- Lowest cross member of a 48 mm thick front door leaf; it also backs a kick board.
- Datum: the leaf's centre line and lower edge.
- Two uprights, 730 apart and 85 wide, each with a groove 16 wide and 12 deep in the middle of its inner edge.
- Above it, starting 87 mm up, another rail. The two must be free to swell, and a loose strip 15.8 thick and 24 wide keys them together.
- The kick board lies on the outer face. Three 4 × 65 screws reach it from indoors at x = –280, 0 and 280, 50 mm up.
- A 16 mm wide wiper is nailed underneath.
- Load: 800 N on the leaf's free edge, which puts about 73 N·m on each end joint.
- Damp from below, heated hall behind.
- Needed: 150 a year.

I use oak with the grain along the rail, 85 mm high, which leaves 2 mm below the next rail for swelling. The top edge has a 16 × 12 groove for half of the loose strip.

Each end has a tenon 15.8 mm thick, a third of the leaf, that runs right through the upright, so the piece is 900 mm long. The tenon is 48 mm high and starts 25 mm up, so that the upright's end stays closed below it. Under 73 N·m its two glued faces see about 0.7 N/mm², which is low for glued oak. Short haunches fill the uprights' grooves. A 5 mm radius relief at the tenon's root leaves room for the router's cutter.

An 8 mm peg hole from the inner face crosses each tenon. The three screw holes are 4.5 mm and countersunk, so the heads finish flush indoors.

CAD program (FreeCAD, mm):

```python
"""Foot rail."""

import FreeCAD as App
import Part
from FreeCAD import Vector

FIT = 0.2  # play in glued timber joints
LEAF_W = 900
LEAF_T = 48
STILE = 85
FOOT_RAIL = 85
GROOVE_W, GROOVE_D = 16, 12  # in the uprights and in this rail's top edge; the tenons are thinner by FIT
FOOT_TENON = (25, 73)
RELIEF_R = 5  # at the root of each tenon
PEG, PEG_IN = 8, 30
OPEN_X = LEAF_W / 2 - STILE
MID_Y = LEAF_T / 2
TRIM_SCREW, TRIM_SCREW_X, PLINTH_SCREW_Z = 4, (-280, 0, 280), 50
BOTH = (-1, 1)

# Haunches fill the stiles' grooves. z = 0 is the lower edge
haunch = OPEN_X + GROOVE_D - FIT
tenon_t = GROOVE_W - FIT
a, b = FOOT_TENON


def bar(length, thickness, height, z=0):
    return Part.makeBox(length, thickness, height, Vector(-length / 2, MID_Y - thickness / 2, z))


def drill(x, z, diameter):
    return Part.makeCylinder(diameter / 2, LEAF_T, Vector(x, LEAF_T, z), Vector(0, -1, 0))


body = bar(2 * OPEN_X, LEAF_T, FOOT_RAIL)
haunches = bar(2 * haunch, tenon_t, FOOT_RAIL)
tenons = bar(LEAF_W, tenon_t, b - a, a)
groove = bar(LEAF_W, GROOVE_W, GROOVE_D, FOOT_RAIL - GROOVE_D)

rail = body.fuse(haunches).fuse(tenons).removeSplitter().cut(groove).removeSplitter()

# The holes are drilled from the face at y = LEAF_T
holes = [drill(side * haunch, a - RELIEF_R, 2 * RELIEF_R) for side in BOTH]
holes += [drill(side * (LEAF_W / 2 - PEG_IN), (a + b) / 2, PEG) for side in BOTH]
for x in TRIM_SCREW_X:
    # 90 degree countersink, as deep as its radius
    sink = Part.makeCone(TRIM_SCREW, 0, TRIM_SCREW, Vector(x, LEAF_T, PLINTH_SCREW_Z), Vector(0, -1, 0))
    holes.append(drill(x, PLINTH_SCREW_Z, TRIM_SCREW + 0.5).fuse(sink))

for hole in holes:
    rail = rail.cut(hole)

result = rail.removeSplitter()
Part.show(result)
```
